Needed: the left one of two doors that close the front of a machine's lower cabinet, 60 a year. It has no lock of its own; the right door's key must hold both shut.

Measured from the opening's left jamb and the cabinet's front face:
- Opening 558 high; welding may leave it 2 mm low. The door's face is flush with the front.
- Pivot pins at top and bottom, 5 mm thick, 10.5 from the jamb and 10 behind the face. Each is 6 long under a 9 mm head. A 3 mm washer lies on the lower one.
- The right door's free edge is at 419.25, and its back lies 18 behind the face. It opens first.
- A 20 mm pot magnet at 393, at mid-height, pulls on the back of the door's face while the right door is open.
- An upright bar stands 20.5 behind the face, from 378 to 438.
- The door swings 90° outward. The jamb is the edge of a 1.5 mm skin, with free room behind it.

The magnet calls for steel, and a flush face with pins behind it calls for a folded pan. DC01 sheet of 1.5 mm is laser-cut and folded to 414.25 × 551.4 × 20 mm, then powder coated.

The locking is done by a 12 mm lip folded outward from the free edge. With 2.5 mm between the doors, it reaches 9.5 mm behind the right one, 0.5 mm clear of its back. The left door cannot open until the right one has. The bar stands only 0.5 mm behind the lip, too close for fingers. With no handle, the door is therefore first pushed off its magnet by a hand that reaches round the bar from the right doorway, and then pulled open by this lip. Left as the laser cuts them, the lip's edges would be sharp to the fingers, so the deburring brush breaks them by 0.3 mm before coating.

Top and bottom flanges carry 5.4 mm holes for the pins. The door stands on the lower washer and leaves 558 − 3 − 551.4 = 3.6 mm at the top, so an opening welded 2 mm low still takes it. The upper pin's 6 mm shoulder bridges that gap and the flange. When open, the face stands 10 mm from the pivot's axis, 0.5 mm clear of the jamb. On the way, the rounded corner beside the pivots swings 11.6 mm from the axis, 1.1 mm past the jamb's edge, but it does so in the free room behind the skin.

The model, in CadQuery:

```python
"""Left front door. The origin is the middle of its face, and z points out of the cabinet.

It is drawn upside down, with its pivots at +x; turn it 180 degrees about z to hang it at the left jamb.
"""

import cadquery as cq

EDGE_BREAK = 0.3  # of cut edges that a hand meets, taken off by the deburring brush before coating
CABINET_Z0 = 100
CABINET_Z1 = 770
SKIN, FLOOR_T = 1.5, 2
SILL_H = 50
HEAD_H = 60
FRAME_Z0 = CABINET_Z0 + FLOOR_T
OPENING_Z0, OPENING_Z1 = FRAME_Z0 + SILL_H, CABINET_Z1 - HEAD_H
OPENING_H = OPENING_Z1 - OPENING_Z0
FRONT_OPENING = (300, 1136)
DOOR_GAP, DOOR_DEPTH, DOOR_LIFT = 2.5, 20, 3
FRONT_DOOR_W = (FRONT_OPENING[1] - FRONT_OPENING[0] - 3 * DOOR_GAP) / 2
DOOR_PLAY = 3.6  # a door stands on a washer at its lower pivot, and floats on the upper one
DOOR_LIP = 12
DOOR_H = OPENING_H - DOOR_LIFT - DOOR_PLAY
PIVOT_IN = 8
PIVOT_BACK = 10
PIVOT_D = 5


def pan(width, height, depth, thickness, lip):
    """Four flanges folded down from a face on z = 0; the one at -x ends in a lip, folded outward."""
    inner, outer = thickness, 2 * thickness  # bend radii

    half = width / 2
    sides = (
        cq.Workplane("XZ")
        .moveTo(half, -depth)
        .lineTo(half, -outer)
        .tangentArcPoint((-outer, outer))
        .lineTo(-half + outer, 0)
        .tangentArcPoint((-outer, -outer))
        .lineTo(-half, thickness - depth + inner)
        .tangentArcPoint((-inner, -inner))
        .lineTo(-half - lip, thickness - depth)
        .lineTo(-half - lip, -depth)
        .lineTo(-half + thickness - outer, -depth)
        .tangentArcPoint((outer, outer))
        .lineTo(-half + thickness, -thickness - inner)
        .tangentArcPoint((inner, inner))
        .lineTo(half - thickness - inner, -thickness)
        .tangentArcPoint((inner, -inner))
        .lineTo(half - thickness, -depth)
        .close()
        .extrude(height / 2 - 2 * thickness, both=True)
    )

    half = height / 2
    ends = (
        cq.Workplane("YZ")
        .moveTo(half, -depth)
        .lineTo(half, -outer)
        .tangentArcPoint((-outer, outer))
        .lineTo(-half + outer, 0)
        .tangentArcPoint((-outer, -outer))
        .lineTo(-half, -depth)
        .lineTo(-half + thickness, -depth)
        .lineTo(-half + thickness, -thickness - inner)
        .tangentArcPoint((inner, inner))
        .lineTo(half - thickness - inner, -thickness)
        .tangentArcPoint((inner, -inner))
        .lineTo(half - thickness, -depth)
        .close()
        .extrude(width / 2 - 2 * thickness, both=True)
    )
    return sides.union(ends)


width = FRONT_DOOR_W
depth = DOOR_DEPTH
lip = DOOR_LIP

door = pan(width, DOOR_H, depth, SKIN, lip)

# The door is pulled open by its lip: the free edge is broken all round, and both ends as far as the bend
door = door.faces("<X").edges().chamfer(EDGE_BREAK)
end = DOOR_H / 2 - 2 * SKIN
for side in (-1, 1):
    for z, inward in ((-depth, 1), (SKIN - depth, -1)):
        door = door.cut(
            cq.Workplane("YZ", origin=(-width / 2 - lip, 0, 0))
            .polyline([(side * end, z), (side * (end - EDGE_BREAK), z), (side * end, z + inward * EDGE_BREAK)])
            .close()
            .extrude(lip - SKIN)
        )

pivots = (
    cq.Workplane("XZ", origin=(width / 2 - PIVOT_IN, DOOR_H / 2, -PIVOT_BACK))
    .circle((PIVOT_D + 0.4) / 2)
    .extrude(DOOR_H)
)
door = door.cut(pivots)

result = door
```
